The pallet rests on this cover of a pallet truck's fork; each truck has two forks, so 50 are made a year. Its upper face lies 85 mm above the floor with the fork down, and a load roller under it reaches up to 76 mm. Two upright side plates carry it from the heel to 90 mm short of its tip, with outer faces 180 mm apart and 164 mm between them. From there a half-round wall, 8 mm thick and of 90 mm outer radius, joins them and carries the tip. At the heel it passes through a 5 mm wall and ends flush with that wall's inner face. The fork enters a pallet 1,200 mm long through an opening 227.5 mm wide, often a little off centre, and its tip must not come out at the far end. A fork carries 7.4 kN, through three cross boards, each 145 mm wide.

There are 9 mm between roller and pallet. A 6 mm plate leaves the roller 3 mm of air, and the fork stays closed on top, so that no splinter falls on the roller.

The last cross board lies on only 95 mm of the fork, nearly all of it the round tip, so inside the walls the boards press with 7.4 kN over 290 x 164 mm and 11,400 mm² of tip, 59,000 mm² in all. Even with freely resting edges 164 mm apart that bends the plate with about 70 MPa. I still take S355, as nail heads and broken boards dent it less.

The plate is 1,155 mm long: 5 mm lie in the heel wall, and 1,150 mm reach into the pallet, 50 mm short of its far end. It is as wide as the side plates, 180 mm, and the tip is a half circle of 90 mm radius, which slides off a block when the fork comes in askew. It is laser-cut and welded on, and its upper edges are ground off for hands and pallets.

The model, in FreeCAD:

```python
"""Fork top. x = 0 is the outer face of the heel wall, and z = 0 the plate's underside, 79 mm above the floor with the fork down."""

import FreeCAD as App
import Part
from FreeCAD import Vector

FORK_L = 1150
FORK_W = 180
FORK_T = 6
BOX_T = 5

r = FORK_W / 2
tip = Part.Arc(Vector(FORK_L - r, -r, 0), Vector(FORK_L, 0, 0), Vector(FORK_L - r, r, 0)).toShape()
sides = Part.makePolygon([
    Vector(FORK_L - r, r, 0),
    Vector(-BOX_T, r, 0),
    Vector(-BOX_T, -r, 0),
    Vector(FORK_L - r, -r, 0),
])
outline = Part.Wire([tip] + sides.Edges)
plate = Part.Face(outline).extrude(Vector(0, 0, FORK_T))

result = plate
Part.show(result)
```
